Closing the 68 mm air cylinder of a robot gripper, this cover also carries the robot adapter; 400 are needed a year. From its underside, on a 94 mm drum: the piston must stop 2 mm below, while its 14 mm screw head rises 3.4 mm above; a gasket, 1 ±0.05 mm thick and 73.4 mm across with a 40.6 mm tab toward 270°, seals 8 bar (2.9 kN on the bore); M5 screws lie on an 81 mm circle at 45, 135, 225 and 315°, and a 4 mm dowel stands up 3.5 mm on 84 mm at 160°. M8 bolts come up through the housing into the adapter, on 82 mm at 0, 90, 180 and 270°. The adapter brings 5 mm pins on 84 mm at 20 and 205°, and air 39.5 mm out at 249.5 and 290.5°, the second feeding the bore; M5 set screws must close both air holes when the housing's own side ports are used instead; 4 mm switches pass 41 mm out at 69.5 and 110.5°, and their keys and cables need 3 mm slits toward 90°.

A turned disc of 7075-T6, milled on both faces and hard anodised, does the work in 6 mm of thickness. A ring on its underside, 2 mm high and 60 to 67.96 mm across, centres the cover in the bore and stops the piston. A 6 mm notch lets the air at 290.5° past this ring.

The gasket lies in a recess 0.8 ±0.03 mm deep, and the cover seats metal on metal. The recess therefore sets the squeeze, between 13 and 27%, however hard the screws are pulled.

A pocket 16 mm across and 3.7 mm deep clears the piston's screw head by 0.3 mm and leaves 2.3 mm of floor. The dowel's hole is blind, so the pin cannot climb out. Each air port has a 7.8 mm seat, 1.15 mm deep, which grips an 8 mm O-ring until the adapter is on and then squeezes its 1.5 mm cord by 23%. The M5 heads are sunk, which keeps the adapter's face flat.

CAD program (build123d, mm):

```python
"""Cover. Its underside is z = 0."""

from math import cos, radians, sin
from build123d import *

BORE_D = 68
JAW_ANGLES = (45, 135, 225, 315)
FRONT, REAR = 270, 90
DRUM_D = 94
EDGE = 0.3
BOLT_CIRCLE = 82
BOLT_ANGLES = (0, 90, 180, 270)
BOLT_HOLE = 8.4
DOWEL_CIRCLE = 84
ADAPTER_DOWEL, ADAPTER_DOWEL_ANGLES = 5, (20, 205)  # not opposite, so the adapter seats only where the ports meet
PORT_SPREAD = 20.5
PORT_A, PORT_B = FRONT + PORT_SPREAD, FRONT - PORT_SPREAD
AIR_R = 39.5
SPIGOT_NOTCH_W = 6
DIRECT_THREAD = 5
DIRECT_SEAT_D, DIRECT_SEAT_H = 7.8, 1.15  # the seat grips its ring until the adapter is on
COVER_H = 6
SPIGOT_H, SPIGOT_BORE, SPIGOT_PLAY = 2, 60, 0.04
HEAD_ROOM_D, HEAD_ROOM_H = 16, 3.7  # takes the piston screw's head when the jaws are shut
GASKET_SEAT_H = 0.8
GASKET_SEAT_W = 41
GASKET_SEAT_D = 76.4
COVER_SCREW = 5
COVER_SCREW_CIRCLE = 81
SCREW_SUNK = 0.1
DOWEL_ANGLE = 160
DOWEL_SLIP, DOWEL_ROOM = 4.1, 4  # its blind hole in the cover
SENSOR_HOLE = 4.2
SWITCH_ANGLES = (REAR - PORT_SPREAD, REAR + PORT_SPREAD)
SWITCH_R = 41  # the bores run right through: a 22 mm switch goes in from either face and follows the whole stroke
SWITCH_SLIT = 3
CLEARANCE = {2.5: 2.9, 3: 3.4, 5: 5.5}
SUNK_HEAD = 2.24  # ISO 10642 head, in diameters
ON_FLOOR = (Align.CENTER, Align.CENTER, Align.MIN)
FAR = 150


def polar(r, angle):
    return r * cos(radians(angle)), r * sin(radians(angle))


def upward(places, z):
    """Seats on a face that looks toward the robot."""
    return [Pos(x, y, z) for x, y in places]


def downward(places, z):
    """Seats on a face that looks toward the fingers."""
    return [Pos(x, y, z) * Rot(180, 0, 0) for x, y in places]


BOLTS = [polar(BOLT_CIRCLE / 2, a) for a in BOLT_ANGLES]
COVER_SCREWS = [polar(COVER_SCREW_CIRCLE / 2, a) for a in JAW_ANGLES]
ADAPTER_DOWELS = [polar(DOWEL_CIRCLE / 2, a) for a in ADAPTER_DOWEL_ANGLES]
DOWEL = polar(DOWEL_CIRCLE / 2, DOWEL_ANGLE)
AIR_A, AIR_B = polar(AIR_R, PORT_A), polar(AIR_R, PORT_B)
SWITCHES = [polar(SWITCH_R, a) for a in SWITCH_ANGLES]


def switch_slots(top, slit_end):
    """The two round slots for magnetic switches, up from z = 0; their slits open toward the rear."""
    with BuildPart() as slots:
        with Locations(*SWITCHES):
            Cylinder(SENSOR_HOLE / 2, top, align=ON_FLOOR)
        with BuildSketch(Plane.XZ.offset(-SWITCHES[0][1])):
            for x, _ in SWITCHES:
                SlotCenterPoint((x, top), (x, slit_end + SWITCH_SLIT / 2), SWITCH_SLIT)
        extrude(amount=-SWITCH_R)
    return slots.part


def gasket_outline(d, width, reach, corner):
    """A full disc over the bore, with a tab under the ports that runs out to the radius reach."""
    with BuildSketch() as outline:
        Rectangle(width, FAR, align=(Align.CENTER, Align.MAX))
        Circle(reach, mode=Mode.INTERSECT)
        Circle(d / 2)
        if corner:
            fillet(outline.vertices().filter_by(lambda v: v.Y < 0 and Vector(v).length < DRUM_D / 2 - 1), corner)
    return outline.sketch


slots = switch_slots(COVER_H, -SWITCH_SLIT)
with BuildPart() as cover:
    # Disc, with a spigot ring that centres it and stops the piston
    with BuildSketch(Plane.XZ):
        drum, spigot = DRUM_D / 2, (BORE_D - SPIGOT_PLAY) / 2
        Polygon((0, 0), (SPIGOT_BORE / 2, 0), (SPIGOT_BORE / 2, -SPIGOT_H), (spigot - EDGE, -SPIGOT_H), (spigot, EDGE - SPIGOT_H),
                (spigot, 0), (drum - EDGE, 0), (drum, EDGE), (drum, COVER_H - EDGE), (drum - EDGE, COVER_H), (0, COVER_H), align=None)
    revolve(axis=Axis.Z)
    with Locations(*downward([(0, 0)], 0)):
        Hole(HEAD_ROOM_D / 2, HEAD_ROOM_H)

    # The gasket's seat locates it and limits its squeeze
    outline = gasket_outline(GASKET_SEAT_D, GASKET_SEAT_W, DRUM_D, 0)
    with BuildSketch():
        add(outline)
        Circle(spigot, mode=Mode.SUBTRACT)
    extrude(amount=GASKET_SEAT_H, mode=Mode.SUBTRACT)

    # Air A passes the spigot
    with BuildSketch():
        with Locations(polar(BORE_D / 2, PORT_A)):
            Rectangle(3 * (BORE_D - SPIGOT_BORE) / 2, SPIGOT_NOTCH_W, rotation=PORT_A)
    extrude(amount=-SPIGOT_H, mode=Mode.SUBTRACT)

    with Locations(*upward(BOLTS, COVER_H)):
        CounterSinkHole(BOLT_HOLE / 2, BOLT_HOLE / 2 + EDGE, counter_sink_angle=90)
    with Locations(*upward(COVER_SCREWS, COVER_H)):
        CounterSinkHole(CLEARANCE[COVER_SCREW] / 2, SUNK_HEAD * COVER_SCREW / 2 + SCREW_SUNK, counter_sink_angle=90)
    with Locations(*upward(ADAPTER_DOWELS, COVER_H)):
        CounterSinkHole(ADAPTER_DOWEL / 2, ADAPTER_DOWEL / 2 + EDGE, counter_sink_angle=90)
    with Locations(*downward([DOWEL], 0)):
        Hole(DOWEL_SLIP / 2, DOWEL_ROOM)

    # Hose-free ports: an O-ring seat, and a thread that takes a set screw when the side ports are used
    with Locations(*upward([AIR_A, AIR_B], COVER_H)):
        CounterBoreHole(DIRECT_THREAD / 2, DIRECT_SEAT_D / 2, DIRECT_SEAT_H)
    add(slots, mode=Mode.SUBTRACT)

result = cover.part
```
